- Outer half of an arched carrying handle on a pool robot, for one wet hand.
- Datum: foot plane, midway between the feet; z up the legs.
- Feet centred at ±98, in sockets of 17.7 x 25.3.
- A separate inner strip, 3 thick, follows the inside of the arch and is solvent-welded to this part. Its tongue is 18.2 wide at the feet, narrows upward by 0.6° a side and stands 1 high. At each foot it carries two screw bosses, 7.7 across and 18 high, at ±97.5 and 4.7 either side of the middle; they stand inside this part.
- Lift: 200 N at the top, 31° off the legs' direction.
- Full sun and chlorinated water.
- 40,000 a year.

A solid bar of this size would sink and take long to cool, so the handle is a channel with 3 mm walls, open toward the inside of the arch. The welded strip closes it to a box 16.5 mm thick, 24.4 mm wide at the feet and about 22.7 at the top.

With 200 N across some 183 mm between the legs, the crown sees 200 x 183 / 4 = 9.2 N·m. The lift leans 31°, which splits this into 7.9 and 4.7 N·m across the box's two directions. With section moduli of roughly 700 and 950 mm³ the stress is about 16 MPa, which is low for ASA. ASA also stands the sun.

The centre line rises 80 mm, which puts the grip's underside about 72 mm above the feet. The top has a 310 mm radius, the corners 40 mm, and the legs lean inward by 4.5°. Bevels of 4 mm take the edges off the outer side. The channel is 18.4 mm wide at the feet and narrows with the strip's tongue, which has 0.1 mm each side to locate it for welding.

CAD program (FreeCAD, mm):

```python
"""Handle. A channel, open to the inside of the arch."""

import math
import FreeCAD as App
import Part
from FreeCAD import Vector

DRAFT = 0.6
HANDLE_SPAN, HANDLE_RISE, HANDLE_TOP_R, HANDLE_CORNER_R, HANDLE_SPLAY = 98, 80, 310, 40, 4.5
HANDLE_W, HANDLE_T, HANDLE_WALL, HANDLE_BEVEL = 24.5, 16.5, 3, 4


def cos(angle):
    return math.cos(math.radians(angle))


def sin(angle):
    return math.sin(math.radians(angle))


def tan(angle):
    return math.tan(math.radians(angle))


def handle_arch(out):
    """The handle's centre line, moved outward by out, as a closed outline."""
    foot = HANDLE_SPAN + out / cos(HANDLE_SPLAY) + 10 * tan(HANDLE_SPLAY)
    radius = HANDLE_CORNER_R + out

    # the corner arc touches the splayed leg and the top arc; its centre is the same for every out
    top_centre = Vector(0, 0, HANDLE_RISE - HANDLE_TOP_R)
    leg_normal = Vector(cos(HANDLE_SPLAY), 0, sin(HANDLE_SPLAY))
    leg_up = Vector(-sin(HANDLE_SPLAY), 0, cos(HANDLE_SPLAY))
    reach = HANDLE_TOP_R - HANDLE_CORNER_R
    across = HANDLE_SPAN * cos(HANDLE_SPLAY) - HANDLE_CORNER_R - top_centre.dot(leg_normal)
    to_corner = leg_normal * across + leg_up * math.sqrt(reach**2 - across**2)
    corner = top_centre + to_corner
    top_normal = to_corner * (1 / reach)
    middle = leg_normal + top_normal
    middle.normalize()

    right = [Vector(foot, 0, -10)] + [corner + n * radius for n in (leg_normal, middle, top_normal)]
    left = [Vector(-p.x, 0, p.z) for p in right]
    crown = Vector(0, 0, HANDLE_RISE + out)
    edges = [
        Part.LineSegment(left[0], right[0]).toShape(),
        Part.LineSegment(right[0], right[1]).toShape(),
        Part.Arc(right[1], right[2], right[3]).toShape(),
        Part.Arc(right[3], crown, left[3]).toShape(),
        Part.Arc(left[3], left[2], left[1]).toShape(),
        Part.LineSegment(left[1], left[0]).toShape(),
    ]
    return Part.Face(Part.Wire(edges))


def extrude_both(face, direction):
    """Extrude a face by direction, each way."""
    return face.translated(direction * -1).extrude(direction * 2)


def handle_bar(outer, inner, inset, bevel, draft=DRAFT):
    """A bar along the arch between two offsets, bevelled on its outer side, narrowing upward."""
    half = HANDLE_W / 2 - inset
    bar = extrude_both(handle_arch(outer), Vector(0, half, 0))
    if bevel:
        edges = [e for e in bar.Edges if abs(e.CenterOfMass.y) > half - 0.01 and e.CenterOfMass.z > 0]
        bar = bar.makeChamfer(bevel, edges)
    if inner is not None:
        bar = bar.cut(extrude_both(handle_arch(inner), Vector(0, HANDLE_W, 0)))
    points = [Vector(0, s * (half - 0.05 - z * tan(draft)), z) for s, z in ((-1, 0), (1, 0), (1, 100), (-1, 100))]
    section = Part.Face(Part.makePolygon(points + points[:1]))
    return bar.common(extrude_both(section, Vector(130, 0, 0)))


HANDLE_SEAM = HANDLE_WALL - HANDLE_T / 2

handle = handle_bar(HANDLE_T / 2, HANDLE_SEAM, 0, HANDLE_BEVEL)
handle = handle.cut(handle_bar(HANDLE_T / 2 - HANDLE_WALL, None, HANDLE_WALL, HANDLE_BEVEL - 1.2))

result = handle.removeSplitter()
Part.show(result)
```
